- Job: gives the locking pin of a marking robot's tipping can holder something to catch.
- Datum: the holder's pivot axis (y to the rear, z up), and the outer face of its side wall (x outward).
- The wall is 1.5 mm stainless sheet, flat from y = -22 to +4 mm and up to z = 164.
- The pin is 6 mm thick, along x at y = -42, z = 126. Withdrawn, its tip is at x = 4.
- A fixed channel stands at x = 3.5. A bracket beside the pin has its upper front corner cut off from (-53, 134) to (-37, 154).
- Folded neighbours may put the pin 0.4 mm nearer to or farther from the pivot.
- Load: 50 N across the pin, fore and aft.
- Paint and grit; 300 a year.

There are only 3.5 mm between holder and channel, so the lug is a flat plate. At 1.5 mm it leaves 2 mm to the channel and 2.5 mm to the withdrawn pin. 304 matches the holder and welds to it.

The eye needs play in one direction only. Toward the pivot it is 7.5 mm long, which takes up the scatter of folded parts. Across that line it is 6.6 mm, so the holder can rock by just 0.3 mm each way at the pin, or 0.13° at 133 mm radius.

The plate runs from y = -52 to -5 and is 42 mm high. That puts about 17 mm of it on the flat wall for the weld. Its upper front corner is cut like the bracket's, and all corners have 3 mm radii, because hands pass here when a can is changed. The pin presses with 50 / (6 × 1.5) = 6 MPa. Laser cutting and tumbling finish it.

The model, in CadQuery:

```python
"""Lock lug. The origin lies 9 mm in front of the holder's pivot axis and 10 mm below it, on the outer face of the side wall."""

import math
import cadquery as cq

THIN_T = 1.5
STOP_TAB_R = 3
PIVOT_Y = 9
PIVOT_Z = 10
LOCK_Y = -33
LOCK_Z = 136
LOCK_EYE = (7.5, 6.6)
LUG_YS, LUG_ZS, LUG_NOSE_Z, LUG_SHOULDER_Y = (-43, 4), (120, 162), 144, -28

(front, rear), (low, high) = LUG_YS, LUG_ZS
lug = (
    cq.Workplane("YZ")
    .polyline([(front, low), (rear, low), (rear, high), (LUG_SHOULDER_Y, high), (front, LUG_NOSE_Z)])
    .close()
    .extrude(THIN_T)
    .edges("|X")
    .fillet(STOP_TAB_R)
)

# the eye is long toward the pivot, which takes up the folded pieces' scatter
eye = (
    cq.Workplane("YZ")
    .center(LOCK_Y, LOCK_Z)
    .slot2D(*LOCK_EYE, angle=math.degrees(math.atan2(LOCK_Z - PIVOT_Z, LOCK_Y - PIVOT_Y)))
    .extrude(THIN_T)
)

result = lug.cut(eye)
```
